- Function: left side wall of a kiosk's touchscreen console, which also frames the console's door.
- Datum: lower rear corner of its outer face; y forward, z up.
- The console is 264 deep at the foot and 380 high. Its front rises upright to z = 28, then leans back at 33° from the vertical up to the top.
- Door: lies flush in the leaning face, its edge 26 inside this part's outer face. A flange along that edge reaches 14.7 behind the door's face. The shut door needs something to bear on.
- The console's back and floor have flanges about 22 wide, which stand against this part's inside along its rear edge and its foot.
- Load: a customer leaning on the door with 200 N.
- Touched daily, cleaned with wet cloths. 4 a year.

The side wall and the door's frame are one piece of 1.21 steel, so there is no seam where hands rest. The laser cuts the outline and the brake makes three bends along the leaning edge.

The first bend turns a stile 25 wide into the plane of the door and leaves a gap of 1 beside it. The second turns inward to a depth of 15.3. The third turns toward the door again and forms a landing 12 wide. When someone leans on the screen, the door's flange comes to rest on the landing, and the load goes into the frame instead of the hinge and lock. The flange ends at 14.7, 0.6 short of the landing's flat, but its outer corner lies over the third bend's inside radius of 2, where 0.33 is left. Two coats of powder, about 0.08 each, go into that with over 0.1 to spare. At a depth of 15 the corner would have only 0.03, less than the coats take, and the door would stand proud. The right cheek's designer is asked for the same 15.3. The stepped section also stiffens the cheek's longest free edge and hides the gap from view.

Three 4.1 holes take rivets: two into the back's flange, one into the floor's. Powder coating follows bending and stands up to cleaning.

CAD program (build123d, mm):

```python
"""Left cheek, drawn from the middle of the console's lower rear edge: its outer face lies at x = -280, and y runs rearward, so the front is at -y."""

import math
from functools import cache
from build123d import *

def sin(angle):
    return math.sin(math.radians(angle))


def cos(angle):
    return math.cos(math.radians(angle))


steel_t, bend_r = 1.21, 2  # 18 gauge sheet
setback = steel_t + bend_r
half_w = 280
base_z = 700
deck_z = 1080
bay_front = 7
console_y, lip_h, console_lean = -257, 28, 33
face_l = (deck_z - base_z - lip_h) / cos(console_lean)
face = Plane((0, console_y, base_z + lip_h), x_dir=(1, 0, 0), z_dir=(0, -cos(console_lean), sin(console_lean)))
console_door_half = 254
console_gap = 1
door_return = 15
landing_drop = 0.3  # sets the landing deeper, since the corner of the door's flange lies over the third bend's radius
door_return_v = (8, face_l - 6)
landing_w = 12
cheek_rivets = [(-5, 754), (-5, 1040), (-220, 713)]
X, Y, Z = Vector(1, 0, 0), Vector(0, 1, 0), Vector(0, 0, 1)
CUT = Mode.SUBTRACT
ON_FLOOR = (Align.CENTER, Align.CENTER, Align.MIN)


def seat(point, way=Z, along=None):
    """A place at point, whose z axis points the given way and whose x axis lies along."""
    return Plane(Vector(point), x_dir=along, z_dir=way).location


def barrel(d, z0, z1, *places, mode=Mode.ADD):
    """A cylinder from z0 to z1 on the z axis of each place."""
    with Locations(*(places or [(0, 0)])), Locations((0, 0, min(z0, z1))):
        Cylinder(d / 2, abs(z1 - z0), align=ON_FLOOR, mode=mode)


def holes(d, depth, *places):
    """Holes that go in from each place, against its z axis."""
    barrel(d, -depth, 0, *places, mode=CUT)


def prism(plane, points, depth, radius=0, mode=Mode.ADD):
    """An outline on the plane, with rounded corners, extruded along the plane's normal."""
    with BuildSketch(plane) as sketch:
        Polygon(*points, align=None)
        if radius:
            fillet(sketch.vertices(), radius)
    extrude(sketch.sketch, depth, dir=plane.z_dir, mode=mode)


def corners(x, y):
    return [(x[0], y[0]), (x[1], y[0]), (x[1], y[1]), (x[0], y[1])]


def fold(plane, a, b, angle, length=0, t=steel_t, r=bend_r):
    """Bends a sheet that lies on the plane at its edge a to b, with the metal on the right, and adds a flange of that flat length.
    Gives the flange's plane: x from a along the edge, y away from the bend."""
    start, end = plane.from_local_coords(a), plane.from_local_coords(b)
    along, up = (end - start).normalized(), plane.z_dir
    axis = Axis(start + up * (t + r if angle > 0 else -r), along if angle > 0 else -along)
    revolve(Face(Wire.make_polygon([start, end, end + up * t, start + up * t])), axis, abs(angle))
    beyond = Plane(axis.position + (start - axis.position).rotate(Axis((0, 0, 0), axis.direction), abs(angle)), x_dir=along, z_dir=up.rotate(Axis((0, 0, 0), axis.direction), abs(angle)))
    if length:
        prism(beyond, corners((0, (end - start).length), (0, length)), t)
    return beyond


console = Pos(0, bay_front, base_z)
console_h = deck_z - base_z
console_depth = bay_front - console_y
local_face = Plane(console.inverse() * face.location)


def on_console(x, y, z):
    return Vector(x, y - bay_front, z - base_z)


def on_face(v, depth=0):
    """(y, z) of a point on the console's face, or that deep behind it."""
    return tuple(local_face.from_local_coords((0, v, -depth)))[1:]


def cheek_rivet_holes(rivets):
    holes(4.1, 2 * half_w, *[seat(on_console(half_w, y, z), X) for y, z in rivets])


def cheek(side):
    """A side of the console, with the stile that frames the door. The stile turns in, and ends in a landing for the door's flange."""
    plate = Plane((side * half_w, 0, 0), x_dir=Y * -side, z_dir=X * -side)
    span, stile_w = (3, face_l - 3.5), half_w - console_door_half - console_gap - 2 * setback
    low, high = [on_face(v, setback) for v in span]
    outline = [(0, 0), (-console_depth, 0), (-console_depth, lip_h), low, high, (on_face(face_l)[0] + setback, console_h), (0, console_h)]
    prism(plate, [(-side * y, z) for y, z in outline], steel_t)
    stile = fold(plate, *[(-side * y, z) for y, z in (low, high)][::-side], 90, stile_w)
    start, end = sorted(stile.to_local_coords(local_face.from_local_coords((0, v))).X for v in door_return_v)
    depth = door_return + landing_drop - setback - bend_r
    inward = fold(stile, (start, stile_w), (end, stile_w), 90, depth)
    fold(inward, (0, depth), (end - start, depth), -90, landing_w - bend_r)
    cheek_rivet_holes(cheek_rivets)


@cache
def make_left_cheek():
    with BuildPart() as part:
        cheek(-1)
    return part.part


result = make_left_cheek()
```
